- Ties the two side frames of a drum trolley together. The same part serves in three places, so 9,000 are needed a year.
- At each place it runs square between two parallel 25 mm tubes, with their axes 250 mm to either side of its middle.
- Two places are between upright posts, one is between the lower rails.
- At the upper place it also props a hand lever that bends down onto it: up to 1,700 N at mid-length, square to its axis and along the posts.
- Once joined it is a closed cavity, and it is later heated to about 200 °C.
- Indoors, with oil drips.

The propped lever sets the strength. With pinned ends, 1,700 N × 500 mm / 4 = 213 N m. A 25 x 2 tube in S355 takes that at 276 MPa against 355; a 1.5 mm wall would reach 346 MPa and leave almost nothing.

One length suits all three places, so a single cutting set-up makes all 9,000.

The tube stays round over 442 mm. Each end is then squeezed and notched to a 12.5 mm radius, which takes off the flat and leaves an oval mouth with its long side along the frame tube. The mouth is narrower than that tube, so the weld can run round it on the tube's face.

A 3 mm vent goes through one wall, 60 mm from the neighbour's axis. At the propped place it faces sideways, at mid-height, where the lever's load gives no bending stress.

The part in FreeCAD (millimetres):

```python
"""Cross tube."""

from math import pi
import FreeCAD as App
import Part
from FreeCAD import Vector

TUBE_D = 25
TUBE_WALL = 2  # one stock for the whole frame, sized for tipping 250 kg
WIDTH = 500
VENT_D = 3
VENT_AT = 60  # from the axis of the frame tube at one end
FLAT_RUN = 1.2 * TUBE_D
CROSS_ROUND = 442
SIDE_X = WIDTH / 2


def slot(width, height):
    """A slot's outline, drawn round its centre line."""
    reach = (width - height) / 2
    line = Part.makePolygon([Vector(x, 0, 0) for x in (-reach, 0, reach)])
    outline = line.makeOffset2D(height / 2).Wires[0]
    unify = Part.ShapeUpgrade.UnifySameDomain(Part.Face(outline))
    unify.build()
    return unify.shape().Faces[0].OuterWire


def flare(plane, radius, width, height):
    """A loft from a circle on the plane to a slot further along its normal."""
    circle = Part.Wire(Part.Circle(Vector(0, 0, 0), Vector(0, 0, 1), radius).toShape())
    circle.Placement = plane
    shut = slot(width, height)
    shut.Placement = plane.multiply(App.Placement(Vector(0, 0, FLAT_RUN), App.Rotation()))
    return Part.makeLoft([circle, shut], True)


def squeezed_end(plane):
    """A tube's end, round on the plane and pressed shut further along its normal."""
    inside = pi * (TUBE_D - TUBE_WALL) / 2 - TUBE_WALL
    outer = flare(plane, TUBE_D / 2, inside + 2 * TUBE_WALL, 2 * TUBE_WALL)
    return outer.cut(flare(plane, TUBE_D / 2 - TUBE_WALL, inside, 0.05))


start = Vector(-CROSS_ROUND / 2, 0, 0)
tube = Part.makeCylinder(TUBE_D / 2, CROSS_ROUND, start, Vector(1, 0, 0)).cut(
    Part.makeCylinder(TUBE_D / 2 - TUBE_WALL, CROSS_ROUND, start, Vector(1, 0, 0))
)
for s in (-1, 1):
    rotation = App.Rotation(Vector(0, 0, 1), Vector(0, -s, 0), Vector(s, 0, 0), "ZXY")
    tube = tube.fuse(squeezed_end(App.Placement(Vector(s * CROSS_ROUND / 2, 0, 0), rotation)))

# the notch takes off the shut end and leaves an oval mouth
notches = [
    Part.makeCylinder(TUBE_D / 2, 2 * TUBE_D, Vector(x, 0, -TUBE_D)) for x in (-SIDE_X, SIDE_X)
]
vent = Part.makeCylinder(VENT_D / 2, TUBE_D, Vector(VENT_AT - SIDE_X, 0, 0), Vector(0, 1, 0))

result = tube.cut(notches).cut(vent)
Part.show(result)
```
